Datum: robot's centre on the floor; x left, y rear, z up; mm.
- Closes the underside of a floor-cleaning robot. May rest on a door sill with 42 N. Wet floors.
- Meets the chassis at z 19: radius 163.6 in front, 172.5 behind y 5. Screw bosses: (±70.2, -139.8), (-74.5, -47), (-155.4, 38), (140.3, 26).
- Stays ahead of mop pads, radius 65 about (±61, 103). The right one also swings out to (-114.2, 89.7), where its disc, top at z 9, passes under the cover.
- Leaves open: wheels, x ±103 to ±134, y -44 to 40, and to ±138 ahead of y 18, ±141 ahead of y -10; caster, radius 24.5 at (0, -127); brush hub, ⌀24.7 at (-106, -94), whose arms turn below the cover, up to z 7.3; sensor, ⌀17.5 at (-33.4, -140.3); roller guard, x -82.7 to 91.4, y -41 to 28.3, with finger room to y 40 behind its latches at x -42.7 and 49.1; battery lid, x -70.4 to 79.5, y -103.7 to -49.
- Holds up roller trunnions, ⌀4, at x -85.7 and 84.7, y -78, z 14.8. At full drop the roller housing's ledge, y 26 to 34.4, lands on the cover's inner face at z 12.
- Clears a gearbox reaching down to z 5.6 at x -99 to -83, y -12.
- Traps four 29 x 9 windows, radius 159, at ±18.3° and ±75° from the front, by ears at z 19.
- Lets the bumper's strip, top at z 16.8 and inner radius 162.7, slide 3 mm back under the front flange.
- 100,000 a year.

One wide, shallow dish with many openings, hit by sills and wetted daily: that suits injection moulded PC-ABS, which is tough and holds its shape.

The belly lies at z 9.5 and is 2.5 mm thick. Toward the rim it ramps up, so a sill lifts the robot instead of stopping it. A 2 mm flange at z 17 to 19 meets the chassis, and three screw heads sit in wells; the front two hang under the flange, also clear of the floor. Notches in the flange take the four windows, and their ears rest on it.

At the wheel, brush and guard openings the mould's halves shut on each other. Those edges lean 4°, so the steel doesn't scrape, and they have their size at the inner face.

Over the gearbox the cover bulges down with a 1.6 mm wall. Two ribs end at z 12.7, 0.1 mm under the trunnions, so the roller's housing can't drop out. The rear edge follows the pads, which must rise past it. On the right it is cut back, since that pad swings out.

The model, in build123d:

```python
"""Bottom cover."""

import math
from build123d import *

DRAFT, DEEP_DRAFT, SHUT_OFF = 1, 0.6, 4  # SHUT_OFF: the lean of an edge along which the mould's halves shut on each other
SCREW_HOLE = 3
HEAD_ROOM = 5.6
REAR_R = 172.5
FRONT_R = 163.6
SEAM_R = 154.5
FLAT_R = 138
SHOULDER_Y = (1, 5.3)  # where the front wall steps out to the rear wall
COVER_FOOT, BELLY, FLOOR, FLANGE, RIM = 3.5, 9.5, 12, 17, 19  # heights of the bottom cover
COVER_EDGE = [(-164.1, 52.5), (-146, 44), (-99, 44), (-86, 41), (-75, 37.7), (73, 37.7), (95, 44.5), (111.5, 59.5), (140, 91.5), (127.5, 107), (126.3, 120)]
COVER_SCREWS = [(70.2, -139.8), (-70.2, -139.8), (-74.5, -47), (-155.4, 38), (140.3, 26)]
CLIFF_R = 159.1
CLIFF_ANGLES = (18.3, -18.3, 75, -75)
CLIFF_SIZE = (29, 9)
CARPET_AT, CARPET_D = (-33.4, -140.3), 17.5
BATTERY_LID = (-70.4, 79.5, -103.7, -49)
WHEEL_OPENING = [(102, -44), (141.8, -44), (141.8, -10), (138.5, 18.5), (134.4, 18.5), (134.4, 40.8), (102, 40.8)]
CASTER_AT = (0, -127)
CASTER_WELL_R = 24.5
ROLLER_AXIS = (-12, 21)
GUARD = (-82.7, 91.4, -41, 28.3)
LATCH_X = (-42.7, 49.1)
LATCH_WIDTH = 22
FINGER_ROOM = 14.5
CHAMBER_X = (-83, 82)
FLOAT_PIVOT = (-78, 14.8)
LEDGE_Y = (26, 34.4)
BRUSH_AT = (-106, -94)
BRUSH_HUB_D = 24.7
MOUND_AT = (-103, -90)
MOUND_R = 37
MOUND_HEIGHT = 1.8
MOUND_NOTCH = (-93, -57.5)


def chord(r, across):
    return math.sqrt(r * r - across * across)


def disc(d, *spots):
    with BuildSketch() as sketch:
        with Locations(*(spots or [(0, 0)])):
            Circle(d / 2)
    return sketch.sketch


def tab(width, depth, *spots, r=0):
    """Rectangles about their centres; a spot is a point or a location."""
    with BuildSketch() as sketch:
        with Locations(*(spots or [(0, 0)])):
            if r:
                RectangleRounded(width, depth, r)
            else:
                Rectangle(width, depth)
    return sketch.sketch


def oblong(x0, x1, y0, y1, r=0, grow=0):
    return tab(abs(x1 - x0) + 2 * grow, abs(y1 - y0) + 2 * grow, ((x0 + x1) / 2, (y0 + y1) / 2), r=r)


def outline(points):
    """A polygon; a third number rounds that corner."""
    with BuildSketch() as sketch:
        Polygon(*[p[:2] for p in points], align=None)
        for x, y, r in (p for p in points if len(p) == 3):
            fillet(sketch.vertices().sort_by_distance((x, y, 0))[0], r)
    face = sketch.face()
    return Sketch([face if face.normal_at().Z > 0 else -face])


def grown(sketch, by):
    return Sketch([Face(face.outer_wire().offset_2d(by, kind=Kind.INTERSECTION)) for face in sketch.faces()])


def level(piece, z):
    """Its flat faces at that height."""
    return piece.faces().filter_by(Plane.XY).filter_by_position(Axis.Z, z - 0.01, z + 0.01)


def prism(sketch, start, end, lean=DRAFT, on=Plane.XY, r=0):
    """The sketch extruded from start to end, its sides drafted by lean toward the end, whose edges r rounds."""
    solids = []
    for face in sketch.faces():
        with BuildPart() as block:
            extrude(Pos(Z=start) * face, amount=abs(end - start), dir=(0, 0, end - start))
            if lean:
                sides = [f for f in block.faces() if abs(f.normal_at().Z) < 0.5]
                draft(sides, Plane((0, 0, start), z_dir=(0, 0, end - start)), lean)
            if r:
                fillet(level(block, end).edges(), r)
        solids += (on.location * block.part).solids()
    return Part(solids)


def turned(profile, *spots):
    """Solids of revolution about upright axes; the profile is (radius, height[, corner radius])."""
    with BuildPart() as body:
        revolve(Plane.XZ * outline(profile), Axis.Z)
    return Part([Pos(*spot) * body.solid() for spot in spots or [(0, 0)]])


def pad(*sizes, **options):
    add(prism(*sizes, **options))


def pocket(*sizes, **options):
    add(prism(*sizes, **options), mode=Mode.SUBTRACT)


def holes(d, spots, start, end, on=Plane.XY):
    pocket(disc(d, *spots), start, end, 0, on)


ALONG_X = Plane.YZ  # sketch in (y, z), extrude along x


def rim_point(r, y, side=1):
    return side * chord(r, y), y


def body_plan(inset=0, front=FRONT_R, rear=REAR_R, shoulder=SHOULDER_Y):
    """Round, and smaller in front, where the bumper stands round it."""
    a, b = rim_point(front - inset, shoulder[0] + 0.6 * inset), rim_point(rear - inset, shoulder[1] + 1.6 * inset)
    with BuildSketch() as plan:
        with BuildLine():
            ThreePointArc((-a[0], a[1]), (0, inset - front), a)
            Line(a, b)
            ThreePointArc(b, (0, rear - inset), (-b[0], b[1]))
            Line((-b[0], b[1]), (-a[0], a[1]))
        make_face()
        fillet(plan.vertices().group_by(Axis.Y)[-1], 3.5 - inset / 2)
    return plan.sketch


def ahead_of_the_mops(inset):
    ahead = outline([(-190, -190), (190, -190), (190, 150), (COVER_EDGE[-1][0], 150), *COVER_EDGE[:0:-1], (-190, 64.7)])
    return grown(ahead, -inset) if inset else ahead


def cover_plan(inset=0, front=FRONT_R, shoulder=SHOULDER_Y):
    """The bottom cover ends ahead of the mops."""
    return body_plan(inset, front, REAR_R, shoulder) & ahead_of_the_mops(inset)


def both_sides(sketch):
    return Sketch([*sketch.faces(), *(-face if face.normal_at().Z < 0 else face for face in sketch.mirror(Plane.YZ).faces())])


def on_rim(r, angle):
    """A place at that angle from straight ahead, turned to face out."""
    return Rot(Z=angle) * Pos(Y=-r)


CLIFF_PLACES = [on_rim(CLIFF_R, angle) for angle in CLIFF_ANGLES]
TRUNNION_SEATS = (CHAMBER_X[0] - 2.7, CHAMBER_X[1] + 2.7)


def dish(inset):
    """The bottom cover's belly, which ramps up to the rim, with the mound that keeps the side brush's arms down."""
    def ramp(drop):
        z = inset - drop
        return turned([(0, BELLY + z), (FLAT_R, BELLY + z, 40), (SEAM_R, 14.6 + z), (REAR_R - 3 - inset / 2, 16 + z, 2), (REAR_R + 1, RIM + 1 + z), (REAR_R + 1, RIM + 4), (0, RIM + 4)])

    plan = cover_plan(inset, SEAM_R, (-2.7, SHOULDER_Y[1]))
    r, low = MOUND_R - inset, BELLY - MOUND_HEIGHT + inset
    with BuildPart() as body:
        add(turned([(0, low + 3.2), (15, low + 3), (r - 9, low - 0.2, 20), (r - 1.5, low + 0.3, 2.5), (r, low + 7), (r, RIM + 3), (0, RIM + 3)], MOUND_AT))
        add(ramp(MOUND_HEIGHT + 0.3), mode=Mode.INTERSECT)
        add(ramp(0))
        add(prism(plan, RIM, 0) + prism(disc(35 - 2 * inset, BRUSH_AT), RIM, 0), mode=Mode.INTERSECT)
    return body.part


def battery_lid_plan(grow=0):
    return oblong(*BATTERY_LID, 2, grow) - disc(2 * (CASTER_WELL_R + 2.6 - grow), CASTER_AT) - disc(2 * (MOUND_R + 1.5 - grow), MOUND_AT) - disc(10 - 2 * grow, COVER_SCREWS[2])


def gearbox_bulge(inset):
    with BuildPart() as bulge:
        pad(disc(31.6 - 2 * inset, (ROLLER_AXIS[0], ROLLER_AXIS[1] - 1.6)), -110, GUARD[0] - 0.3, 0, ALONG_X)
        add(prism(oblong(-WHEEL_OPENING[0][0] + 0.3 + inset, 0, -40, 20), RIM, 0), mode=Mode.INTERSECT)
        split(bisect_by=Plane.XY.offset(BELLY + 1 + inset), keep=Keep.BOTTOM)
    return bulge.part


def cover_openings():
    """For the wheels, the caster, the side brush, the carpet sensor and the roller guard, with finger room behind its latches."""
    latches = tab(LATCH_WIDTH + 1, 16, *[(x, LEDGE_Y[1] - 2) for x in LATCH_X])
    collars = prism(disc(2 * CASTER_WELL_R + 0.6, CASTER_AT) + disc(CARPET_D + 0.1, CARPET_AT), COVER_FOOT, RIM, DEEP_DRAFT)
    windows = [(both_sides(outline(WHEEL_OPENING)) + disc(BRUSH_HUB_D + 4.3, BRUSH_AT), RIM), (oblong(*GUARD, 3.4, 0.7) + latches, FINGER_ROOM)]
    flare = (FLOOR - COVER_FOOT) * math.tan(math.radians(SHUT_OFF))  # they have their sizes at the cover's inner face
    return collars + [prism(grown(plan, flare), COVER_FOOT, top, SHUT_OFF) for plan, top in windows]


def rear_blend():
    """Rounds the inside corner between the cover's floor and its rear wall."""
    return prism(oblong(-180, 180, 20, 140), BELLY, FLOOR + 2, 0) - prism(ahead_of_the_mops(FLOOR - BELLY), RIM, FLOOR, r=1)


with BuildPart() as cover:
    add(dish(0))
    add(gearbox_bulge(0))
    pad(cover_plan(), FLANGE, RIM, 0)
    add(dish(FLOOR - BELLY) - rear_blend(), mode=Mode.SUBTRACT)
    add(gearbox_bulge(1.6), mode=Mode.SUBTRACT)
    pocket(oblong(-99.8, GUARD[0], ROLLER_AXIS[0], 1.2), FLOOR - 1.1, FLOOR, 0)  # for the gearbox at full drop
    add(prism(disc(8.4, *COVER_SCREWS[2:]), RIM, BELLY, -DRAFT) & dish(1))
    add(prism(disc(CARPET_D + 3.6, CARPET_AT) + disc(2 * CASTER_WELL_R + 4, CASTER_AT), RIM, BELLY, -DEEP_DRAFT) & dish(1))
    add(prism(tab(2, 8, *[(x, FLOAT_PIVOT[0]) for x in TRUNNION_SEATS]), FLOAT_PIVOT[1] - 2.1, COVER_FOOT, -DRAFT) & dish(1))
    add(prism(disc(8.6, MOUND_NOTCH), FLOOR - 0.4, COVER_FOOT, -DRAFT) & dish(1))
    pocket(disc(5.4, MOUND_NOTCH), BELLY + 0.2, COVER_FOOT, -5)
    add(cover_openings(), mode=Mode.SUBTRACT)
    pocket(battery_lid_plan(0.25), FLOOR + 0.3, BELLY - 0.5, 0)
    pocket(tab(CLIFF_SIZE[0] + 0.6, CLIFF_SIZE[1] + 4, *[place * Pos(Y=-1.9) for place in CLIFF_PLACES]), FLANGE - 1, RIM, 0)
    pocket(disc(HEAD_ROOM - 0.2, *COVER_SCREWS), FLANGE, COVER_FOOT, -DRAFT)
    holes(SCREW_HOLE, COVER_SCREWS, FLANGE, RIM)

result = cover.part
```
